A small radio receiver stands over a drive board on a pin header at one end, and its other end hangs free. Please give it a support, so that a careless finger doesn't bend the pins.

Measured from the header's centre line, on the drive board's top face:
- The receiver is a bare board, 21 mm long, 12 mm wide, 1.2 g. It runs from 2.5 mm behind the header to 18.5 mm ahead of it.
- Its underside is 11.04 mm above the drive board, which ends 13 mm ahead of the header.
- It must still pull off its header by hand.

The support may touch live solder joints, and it flies on a blimp, so tenths of a gram count. Dry indoor air. Ten a year.

The support has to insulate, give a little and weigh almost nothing: foam does all three. A block stuck to the drive board, with the receiver only lying on it, lets the receiver unplug.

The height matters most. Foam sheet of 11 mm would leave that to the sheet's tolerance, so the pad is cut from 4 mm sheet and stands on edge. The laser then sets the 11.04 mm, and the sheet's thickness becomes the short side of the footprint.

At 9 mm wide it stays 1.5 mm inside each edge of the receiver, and is wide enough to stop it from rocking. The corners are rounded by 0.5 mm. A knife die isn't worth buying for ten pieces.

The foam must be a rigid one. The pad's middle stands 10 mm ahead of the header, so a finger that presses 5 N on the receiver's free end puts 5 x 18.5 / 10 = 9.3 N on it. On the 4 x 8 mm that the rounded corners leave flat, that is 0.29 MPa. Soft packing foam gives way by a quarter of its height at about 0.05 MPa, and would let the pins bend. PMI foam of 50 kg/m³ bears about 0.9 MPa, still dents over a solder joint, and makes a pad of 0.02 g.

The part in CadQuery (millimetres):

```python
"""Receiver pad, drawn flat as it is cut: x is its height, y its width, z the sheet's thickness, and the origin is the middle of one sheet face.

In use x stands upright on the drive board, and the pad reaches from 8 to 12 mm ahead of the header's centre line.
"""

import cadquery as cq

PIN_PITCH = 2.54
HEADER_H = 8.5
RECEIVER_RISE = HEADER_H + PIN_PITCH
PAD_W = 9
PAD_T = 4

result = (
    cq.Workplane("XY")
    .rect(RECEIVER_RISE, PAD_W)
    .extrude(PAD_T)
    .edges("|Z")
    .fillet(0.5)
)
```
